Each of a robot vacuum's two side brushes hangs from a gearbox, and this case is its lower half: it stands on the chassis, and from the brush's axis at that face, x runs inboard and z up. It guides the brush's acetal journal, 7.2 mm at z = 2.5 and tapering by 0.6° a side, through an 11.9 mm hole in the chassis down to a felt washer at z = −6, holds the lower end of a 2 × 14 mm gear pin at x = 18.5, and houses two gears of 16.3 mm radius, on the axis and on the pin, under a lid at z = 12; 2.9 mm screws pass at (30, ±17.5), and the chassis's front wall leaves 18.6 mm from the axis. The brush turns at 139 rpm among dust and hair, a snag pulls its tip sideways with 2.8 N at z = −23, and 400,000 cases are needed a year.

The case is its own bearing: PA6 runs well against the acetal journal at 139 rpm, so no bush is bought. The bush is part of the moulding and reaches from z = 2.4 down to −6, through the chassis onto the felt. Its bore tapers with the journal, so the play stays 0.1 mm all along and the core still draws out.

The 8.4 mm length settles the snag: the lower edge takes 2.8 × 25.4/8.4 = 8.5 N.

The outline is two circles of 18.4 mm radius, which just clear the front wall. With 1.5 mm walls they leave over 0.4 mm round the gears. The floor is 1.6 mm thick, with a small boss that grips the pin's end in a 1.98 mm seat. Two tubular ears let the screws clamp lid and case to the chassis together. A two-part mould forms it all.

The part in OpenSCAD (millimetres):

```openscad
// Brush case.

$fn = 96;

DRAFT = 0.6;
DECK_Z = 23.2;
CLEAR = 3.2;
BRUSH_STAGES = [[0.5, 10, 64, 0.35], [0.5, 10, 64, 0.35]];
PIN_SEAT = 1.98;
BRUSH_PIN_Z = 0.9;
CASE_WALL = 1.5;
CASE_FLOOR = 1.6;
BRUSH_SPANS = [for (s = BRUSH_STAGES) s[0] * (s[1] + s[2]) / 2];
HUB_TOP = 15.2;
BRUSH_CASE_R = 18.4;
BRUSH_CASE_H = 12;
BRUSH_JOURNAL = 7.2;
BRUSH_BUSH = 11.6;
FELT_T = 2;
BRUSH_EARS = [[30, 17.5], [30, -17.5]];
EPS = 0.01;

pin = [BRUSH_SPANS[1], 0];

// A round peg from z0 to z1. It narrows toward z1 by the draft.
module peg(d, at, z0, z1, draft = DRAFT) {
    h = abs(z1 - z0);
    tip = d / 2 - h * tan(draft);
    translate([at[0], at[1], min(z0, z1)])
        cylinder(h = h, r1 = z1 > z0 ? d / 2 : tip, r2 = z1 > z0 ? tip : d / 2);
}

// A straight bore with a lead-in chamfer at its mouth.
module seat(d, at, mouth, floor_z, lead) {
    translate([at[0], at[1], 0])
        rotate_extrude()
            polygon([
                [0, floor_z],
                [d / 2, floor_z],
                [d / 2, mouth - lead],
                [d / 2 + lead, mouth],
                [d / 2 + lead, mouth + EPS],
                [0, mouth + EPS]
            ]);
}

module brush_body(z0, z1, inset = 0) {
    for (at = [[0, 0], pin])
        peg(2 * (BRUSH_CASE_R - inset), at, z0, z1);
}

difference() {
    union() {
        difference() {
            union() {
                brush_body(BRUSH_CASE_H, 0);
                for (at = BRUSH_EARS)
                    peg(6.6, at, BRUSH_CASE_H, 0);
            }
            brush_body(BRUSH_CASE_H + EPS, CASE_FLOOR, CASE_WALL);
        }
        peg(BRUSH_BUSH, [0, 0], 2.4, HUB_TOP + FELT_T - DECK_Z);
        peg(5, pin, 1, 2.4, 0);
    }
    peg(BRUSH_JOURNAL + 0.1, [0, 0], 2.5, -8);
    seat(PIN_SEAT, pin, 2.4, BRUSH_PIN_Z, 0.3);
    for (at = BRUSH_EARS)
        peg(CLEAR + 0.25, at, -EPS, BRUSH_CASE_H + EPS);
}
```
